The roof net of our table tennis robot hangs from the ends of three bent steel tubes. Please design the piece that is sewn to the net and slips over a tube end.

The tube is 12.7 mm outside, powder coated, and straight for the last 128 mm before its bend. A plastic cap with a 15.7 mm head closes the end after your piece is on. The netting is knotted nylon of 1 mm twine with 22 mm mesh. It pulls with a few newtons, mostly across the tube, and jerks when a ball hits it. The piece stays on its tube when the coach packs up and folds the net round it, so it has to survive rubbing and creasing. Indoors; 9,000 a year.

It has to be sewn to netting and stand daily folding, so it is cloth: a strip of nylon cut on a steel-rule die and closed into a tube round a mandrel.

The length is 126 mm, which uses the tube's straight end and stops 2 mm short of the bend, where cloth would crease. More than five meshes of the net can be stitched along it, so a ball's jerk is spread over several twines.

The bore is 12.4 mm, 0.3 mm under the tube. The cloth gives that much, and the light grip keeps the sleeve from turning. At 1.5 mm thick it measures 15.4 mm outside when free and 15.7 mm once it is stretched over the tube, so the 15.7 mm cap head lies flush with it, covers its end and stops it from sliding off.

The model, in CadQuery:

```python
"""Sleeve. A pocket of the net that slips over the end of a curved tube."""

import cadquery as cq

TUBE = 12.7
SNUG = 0.3
SLEEVE_LONG, SLEEVE_THICK = 126, 1.5

bore = (TUBE - SNUG) / 2
sleeve = (
    cq.Workplane("XY")
    .circle(bore + SLEEVE_THICK)
    .circle(bore)
    .extrude(-SLEEVE_LONG)
)

result = sleeve
```
